Each of six joint drives in a walking robot needs a front housing that centres the drive in its link and holds the output bearing, 60 x 76 x 8 mm, against 80 N m of torque and, at the knees, 5.3 kN across the axis with 123 N m of tilt; 600 a year. With z = 0 on the link's mounting face and plus toward the output, the link has an 83 mm bore and allows 105.5 mm across behind that face, the output ends at z = 8.5, the bearing lies from z = -2 to 6 and is clamped by a ring nut M77 x 0.75, and the turning planet carrier behind it is 65 mm across. From behind comes a ring gear with an 86.94 mm register up to z = -4 and a 100 mm flange at z = -9 to -11; on a 93 mm circle eight M4 screws (the first at 22.5°) pass through, and four M3 (45°) and four M2.5 (0°) from behind end here.

Nearly every surface is round and must run true to the bearing, so the housing is turned from 6061. Nose, bearing seat, shoulder and thread are cut in one chucking, which keeps bearing and link on one axis. The bolt circles follow.

The bearing slides into a 76 mm H7 seat against a shoulder, and the nut clamps it, so no press fit can tighten its rollers. The shoulder's bore is 70 mm: it supports only the outer ring and clears the carrier by 2.5 mm all round. The thread runs 0.6 mm deeper than the bearing's face, so the nut stops on the bearing. About 3 mm of wall is left between thread and nose.

The nose is 82.96 mm for the link's 83 mm bore. Behind, an 87 mm register centres the ring gear, with 0.2 mm of room at its end, so the flange seats first. The outer flange is 105 mm across, and its skirt covers the ring gear's rim.

The part in CadQuery (millimetres):

```python
"""Gear housing. The output bearing slides in from the front, into an H7 seat and against a shoulder."""

import math
import cadquery as cq


def sin(a):
    return math.sin(math.radians(a))


def cos(a):
    return math.cos(math.radians(a))


def polar(r, a, about=(0, 0)):
    return (about[0] + r * cos(a), about[1] + r * sin(a))


def circle(d, count, first=0):
    """Places on a bolt circle."""
    return [polar(d / 2, first + k * 360 / count) for k in range(count)]


CLEAR = {2.5: 2.9, 3: 3.4, 4: 4.5, 5: 5.5, 6: 6.6}
LEAD = 0.5  # lead-in chamfers
PLAY = 0.04  # off a spigot's diameter
DRUM_D, FLANGE_D, NOSE_D, LIP_D = 100, 105, 83, 70
FLANGE_Z = -11
RING_Z = -9
STEP_Z = -4
OUT_Z = 8.5
BOLT_PCD = 93
BOLT_FIRST = 22.5
MOUNT_HOLES, TIE_HOLES, SHIELD_HOLES = circle(BOLT_PCD, 8, BOLT_FIRST), circle(BOLT_PCD, 4, 45), circle(BOLT_PCD, 4)
RING_D = 87
CLAMP_THREAD = (77, 0.75)
CROSSED = (60, 76, 8)  # crossed roller bearing CRBS 608 V: bore, outside, width
CROSSED_Z, CROSSED_TOP = -2, -2 + CROSSED[2]  # neither ring is pressed: a ring nut clamps each against a shoulder


def chamfered(corners):
    """Corners (r, z) or (r, z, chamfer) as plain points."""
    points = []
    for before, p, after in zip(corners[-1:] + corners, corners, corners[1:] + corners[:1]):
        if len(p) > 2:
            corner = cq.Vector(*p[:2])
            cut = [corner + (cq.Vector(*q[:2]) - corner).normalized() * p[2] for q in (before, after)]
            points += [(v.x, v.y) for v in cut]
        else:
            points.append(p)
    return points


CLAMP_CORE_D, CLAMP_THREAD_END = CLAMP_THREAD[0] - 0.8, CROSSED_TOP - 0.6  # the thread goes deeper than the ring, so that the ring stops on the bearing


def gear_housing_section():
    seat, nose, core = CROSSED[1] / 2, (NOSE_D - PLAY) / 2, CLAMP_CORE_D / 2
    run_out, skirt = CLAMP_THREAD_END - 2 * CLAMP_THREAD[1], DRUM_D / 2 + 0.2
    thread = [(CLAMP_THREAD[0] / 2, OUT_Z), (CLAMP_THREAD[0] / 2, CLAMP_THREAD_END), (core, CLAMP_THREAD_END)]
    return [
        (RING_D / 2, RING_Z, 0.3),
        (skirt, RING_Z),
        (skirt, FLANGE_Z, 0.3),
        (FLANGE_D / 2, FLANGE_Z, 0.3),
        (FLANGE_D / 2, STEP_Z, 0.3),
        (DRUM_D / 2, STEP_Z),
        (DRUM_D / 2, 0),
        (nose, 0),
        (nose, OUT_Z, LEAD),
        *thread,
        (core, run_out),
        (seat, run_out - LEAD),
        (seat, CROSSED_Z),
        (LIP_D / 2, CROSSED_Z),
        (LIP_D / 2, STEP_Z + 0.2),
        (RING_D / 2, STEP_Z + 0.2),
    ]


housing = (
    cq.Workplane("XZ")
    .polyline(chamfered(gear_housing_section()))
    .close()
    .revolve(360, (0, 0, 0), (0, 1, 0))
)
for points, d in ((MOUNT_HOLES, CLEAR[4]), (TIE_HOLES, 3), (SHIELD_HOLES, 2.5)):
    housing = housing.cut(cq.Workplane("XY").pushPoints(points).circle(d / 2).extrude(RING_Z))

result = housing
```
